- Keeps two ball bearings apart in the nose of a robot's forearm, and lets the whole shaft stack be locked there.
- Datum: the face of the first bearing's outer ring. The second outer ring starts at 30 mm.
- Both bearings are 70 × 100 × 16. Their outer rings offer a flat face from 90 to 100 mm diameter, with the seals 0.3 mm further back. The inner rings turn, and reach 80 mm.
- Housing bore: 100 mm.
- Two M8 set screws come in radially from opposite sides at 15 mm. Their points are 5.5 mm across and end at a radius of 47 mm.
- Axial load: about 250 N, the weight of shafts and tubes when the forearm stands upright. The gears give no thrust.
- Yearly need: 300.

The piece is a plain ring, so it is turned from C45 tube. Its length is 30 mm, as the bearings ask. The outside is 99.88 mm, which slides freely in the 100 mm bore. The 88 mm bore covers the flat of the outer rings and stays 4 mm clear of the turning inner rings.

The screws need something to hold. A groove all round, 6 mm wide with a floor of 94 mm diameter, takes their points at any angle, so the ring needs no clocking. It lies in the middle, from 12 to 18 mm, so the ring fits either way round.

The points overlap the groove's side by 2.9 mm. A round point meets that flat side along a line, so each presses with 125 N / 2.9 mm = 43 N/mm. By Hertz that is 0.418 × √(43 × 210,000 / 2.75), about 760 MPa: the C45 may bed in there by less than 0.001 mm, which does no harm. Under the groove 3 mm of wall remains.

The part in OpenSCAD (millimetres):

```openscad
// Nose spacer.

$fn = 192;

EASY = 0.12;
LEAD_IN = 0.5;

// between the two nose bearings; two dog points in its groove hold the stack in the nose
outside = 100 - EASY;
inside = 88;
length = 30;
groove = 94;
rim = 104;
width = 6;  // of the groove
SPACER_GROOVE_Z = 12;

// The half section (radius, z), with a lead-in on each edge.
module profile() {
    polygon([
        [outside / 2 - LEAD_IN, 0],
        [outside / 2, LEAD_IN],
        [outside / 2, length - LEAD_IN],
        [outside / 2 - LEAD_IN, length],
        [inside / 2 + LEAD_IN, length],
        [inside / 2, length - LEAD_IN],
        [inside / 2, LEAD_IN],
        [inside / 2 + LEAD_IN, 0]
    ]);
}

rotate_extrude()
    difference() {
        profile();
        translate([groove / 2, SPACER_GROOVE_Z])
            square([(rim - groove) / 2, width]);
    }
```
